This frame holds the mesh between the dirt bin and the pumps of a pool robot. The owner lifts it out to rinse it. Heights are from its seat.

- Seat: a ledge in an oval tray, 346 × 304 mm between walls and 341.6 × 299.6 mm at its inner edge; 7 % fuller than an ellipse diagonally.
- Wheel housings cut into the oval on both long sides: for 42 mm either side of the middle, the wall stands 126.3 mm from the centre line and the ledge's edge 124.3 mm. Along the flanks of each cut the ledge reaches 45 mm from the middle.
- A pod, 156 × 104 mm with R26 corners, stands through the centre. A wall of the tray surrounds it; the wall's top, 157 × 105 mm inside and 162.6 × 110.6 mm outside, is level with the seat and carries the frame's middle. A foam gasket 3.2 mm wide on the pod must land at 18.8 mm height.
- Twelve ribs of the top shell end 10.1 mm above the seat, over the frame's edge. They stand up to 110 mm apart, but across each wheel housing about 150 mm is free of them.
- Nylon mesh, 0.3 mm thick with 0.178 mm openings.
- 105 L/min flows upward. No gap may pass 0.2 mm grains.
- 50,000 a year.

Mesh and frame must not leave a gap, so the frame is moulded straight onto the mesh. PP suits a part that is flexed and rinsed often.

The mesh lies at the underside, gripped by a band about 9 mm wide along the outer edge and round the pod. Fourteen spokes, 4 mm wide, support it against the flow. Roughly 0.05 m² stays open, so 105 L/min crosses at about 35 mm/s.

The base is 2.5 mm thick and overlaps the ledge all round, also at the wheel housings. A rim along the edge rises to 10 mm. It stiffens the frame and meets the ribs above: where they stand, suction can lift the frame by only 0.1 mm, less than a grain.

Across the wheel housings those twelve ribs alone don't keep grains back. Rim and band (about 320 mm⁴, PP at 1300 MPa) carry some 0.037 N/mm there for each kPa across a dirty mesh, and over 150 mm, held at both ends, they bow up by more than 0.1 mm. With the 0.1 mm of play, 1 kPa opens a gap of over 0.2 mm. So the top shell's designer is asked for ten more ribs of the same height, so that they stand at most 80 mm apart all along the rim, with one 40 mm either side of the middle of each housing. Each of those two reaches in to 123 mm from the centre line, to cross the rim, which runs straight there. The rim turns a corner just past those two, so its ends count as free to tilt there: the bow falls to about 0.05 mm per kPa, and with the play the gap stays under 0.2 mm up to 2 kPa. A trial with a dirty mesh must still show that the pumps pull no more than that across it.

In the middle a collar rises to 18.8 mm with a top face 2 mm wide, on which the foam bears. It clears the pod by about 0.7 mm, so the frame lifts out without sticking.

The part in FreeCAD (millimetres):

```python
"""Filter frame. Its seat, from which the brief counts heights, lies on z = 64.5."""

import FreeCAD as App
import Part
from FreeCAD import Vector
from math import cos, radians, sin, tan

WALL = 2.8
DRAFT = 1
ENDS = (0, 180)
BLUNT = 0.1
SEAM_ROW = (176, 155, 0.068)
LEDGE_Z = 61.7
WHEEL_R = 43
WELL_R, WELL_Y = 44.5, 127
PUMP_X, PUMP_Y = 52, 26
POD_R = 26
POD_L, POD_W = 2 * (PUMP_X + POD_R), 2 * (PUMP_Y + POD_R)
BEAD_Z = 86.3
GASKET_FITTED = 3
FILTER_Z, FILTER_T, FILTER_RIM_Z = LEDGE_Z + WALL, 2.5, 74.5
FILTER_INSET = 3.8
FILTER_BAND = 9
FILTER_SPOKES = 14
ARCH_STEP = 2
MESH_T, MESH_MARGIN = 0.3, 2
Z_AXIS = Vector(0, 0, 1)


def lean(height, draft=DRAFT):
    return abs(height) * tan(radians(draft))


def rounded_rectangle(length, width, z, r):
    """A centred, level rectangle with corners of radius r."""
    x, y = length / 2 - r, width / 2 - r
    centres = [Vector(x, y, z), Vector(-x, y, z), Vector(-x, -y, z), Vector(x, -y, z)]
    edges = []
    for i, centre in enumerate(centres):
        a = radians(90 * (i + 1))
        out = Vector(r * cos(a), r * sin(a), 0)
        edges.append(Part.makeCircle(r, centre, Z_AXIS, 90 * i, 90 * (i + 1)))
        edges.append(Part.makeLine(centre + out, centres[(i + 1) % 4] + out))
    return Part.Wire(edges)


def block(length, width, z0, z1, r, draft=DRAFT):
    """A block with corners of radius r, length x width at z0, that narrows toward z1."""
    less = lean(z1 - z0, draft)
    ends = [(z0, 0), (z1, less)]
    sections = [
        rounded_rectangle(length - 2 * d, width - 2 * d, z, r - d) for z, d in sorted(ends)
    ]
    return Part.makeLoft(sections, True, True)


def pod_form(out, z0, z1, draft=DRAFT):
    """A block that stands off the pod's wall by out."""
    return block(POD_L + 2 * out, POD_W + 2 * out, z0, z1, POD_R + out, draft)


def girth(turn, z):
    half_l, half_w, full = SEAM_ROW
    t = radians(turn)
    swell = 1 + full * sin(2 * t) ** 2 * (1 + BLUNT * cos(2 * t))
    return Vector(half_l * swell * cos(t), half_w * swell * sin(t), z)


def hoop(z, inset=0):
    """The seam's outline at height z as a closed curve, inset under the surface."""
    points = []
    for turn in (90 + 360 * i / 48 for i in range(48)):
        along = girth(turn + 1, z) - girth(turn - 1, z)
        normal = along.cross(Z_AXIS)
        normal.normalize()
        points.append(girth(turn, z) - normal * inset)
    curve = Part.BSplineCurve()
    curve.interpolate(
        Points=points, PeriodicFlag=True, Parameters=[float(i) for i in range(49)]
    )
    return Part.Wire([curve.toShape()])


def rim_form(inset, z0, z1, draft=DRAFT):
    """A block inside the seam's outline that narrows toward z1."""
    ends = sorted([(z0, inset), (z1, inset + lean(z1 - z0, draft))])
    return Part.makeLoft([hoop(z, under) for z, under in ends], True, True)


def well_inside_y(z):
    """The drafted inner face of a wheel housing at height z."""
    return WELL_Y - 2.5 - lean(WHEEL_R + WELL_R + WALL - z, DRAFT / 2)


def filter_area(inset, z0, z1, draft=DRAFT):
    """The filter's outline, inset from its edge, notched round both wheel housings."""
    notch_y = well_inside_y(FILTER_Z) + ARCH_STEP - 0.4 - inset
    notch_half = ((WELL_R + WALL) ** 2 - (FILTER_Z - WHEEL_R) ** 2) ** 0.5 + 0.7 + inset
    area = rim_form(FILTER_INSET + inset, z0, z1, draft)
    notch = block(2 * notch_half, 50, z0, z1, 0.6 + inset, -draft)
    notch = notch.translated(Vector(0, notch_y + 25, 0))
    for turn in ENDS:
        area = area.cut(notch.rotated(Vector(0, 0, 0), Z_AXIS, turn))
    return area


def make_filter_mesh():
    mesh = filter_area(MESH_MARGIN, FILTER_Z, FILTER_Z + MESH_T, 0)
    return mesh.cut(pod_form(MESH_MARGIN + 1.5, FILTER_Z - 1, FILTER_Z + 1, 0))


top, rim, collar_z = FILTER_Z + FILTER_T, 2.4, BEAD_Z - GASKET_FITTED

windows = filter_area(FILTER_BAND, FILTER_Z - 1, top + 1, 0)
windows = windows.cut(pod_form(FILTER_BAND, FILTER_Z - 1, top + 1, 0))
spoke = Part.makeBox(400, 4, FILTER_T + 2, Vector(-200, -2, FILTER_Z - 1))
for i in range(FILTER_SPOKES // 2):
    windows = windows.cut(spoke.rotated(Vector(0, 0, 0), Z_AXIS, 360 * i / FILTER_SPOKES))

frame = filter_area(0, FILTER_Z, FILTER_RIM_Z)
frame = frame.cut(filter_area(rim - 0.2, FILTER_RIM_Z, top))
# the collar, on which the pod's gasket bears
frame = frame.fuse(pod_form(2.8, top, collar_z)).removeSplitter()
frame = frame.cut(pod_form(0.2, FILTER_Z, collar_z, -DRAFT))
frame = frame.cut(windows)
frame = frame.cut(make_filter_mesh())

result = frame
Part.show(result)
```
